- This part carries one end of a removable crossbar on the tail of a ladder rack's side tube. The crossbar is drawn off to the rear.
- Datum: where the crossbar's axis crosses the side tube's axis; x forward.
- Side tube: 48 mm outside, powder coated, entering from the front and ending at x = -3.5.
- Crossbar: 48 mm tube, meeting the part squarely from the side at x = 0.
- A cap closes the rear end; its bolt pulls the crossbar forward onto the tail.
- Room: a leg's collar begins at x = 29.5. Below, a plate's top edge lies 30 mm under the axis.
- Load: 670 N down, with the overload factor included.
- Used outdoors; water will get in.
- 10,000 a year.

A plain length of 57 × 4 tube in S235 does this job. Its 49 mm bore leaves 1 mm over the side tube for coating and tolerance, so the crossbar still slides off by hand. Its 28.5 mm radius passes 1.5 mm above the plate below.

It is 54 mm long, 3 mm more than the crossbar's width on each side, which leaves wall beside the coped joint for the weld. The front end stops 2.5 mm short of the leg's collar. The tail then sits 30.5 mm deep inside, enough to carry 670 N with the cap bolt holding it there.

The part is sawn to length. A 4 mm hole at the bottom, at x = -15, lets out water that the cap would otherwise trap; it opens into the space between tail and cap. A hole at x = 0 would lie wholly under the tail, which reaches 1.5 mm past where the hole's rear edge would be; water would get to it only through a gap of 1 mm at most, which dirt can block. The same part, turned half round, carries the crossbar's other end, so a second hole at x = 15 takes the first one's place there. The hole that ends up under the tail does no harm. Powder coat goes on after welding.

The model, in FreeCAD:

```python
"""Sleeve."""

import FreeCAD as App
import Part
from FreeCAD import Vector

PLATE = 4
VENT_D = 4  # lets air and water out of closed tubes
VENT_X = 15  # one hole each way: whichever way round the sleeve is, one lies behind the tail
SLEEVE_D, SLEEVE_L = 57, 54

start = Vector(-SLEEVE_L / 2, 0, 0)
along = Vector(1, 0, 0)
outer = Part.makeCylinder(SLEEVE_D / 2, SLEEVE_L, start, along)
bore = Part.makeCylinder(SLEEVE_D / 2 - PLATE, SLEEVE_L, start, along)
sleeve = outer.cut(bore)

vents = [
    Part.makeCylinder(VENT_D / 2, 4 * PLATE, Vector(x, 0, -SLEEVE_D / 2 - 2 * PLATE))
    for x in (-VENT_X, VENT_X)
]

result = sleeve.cut(vents)
Part.show(result)
```
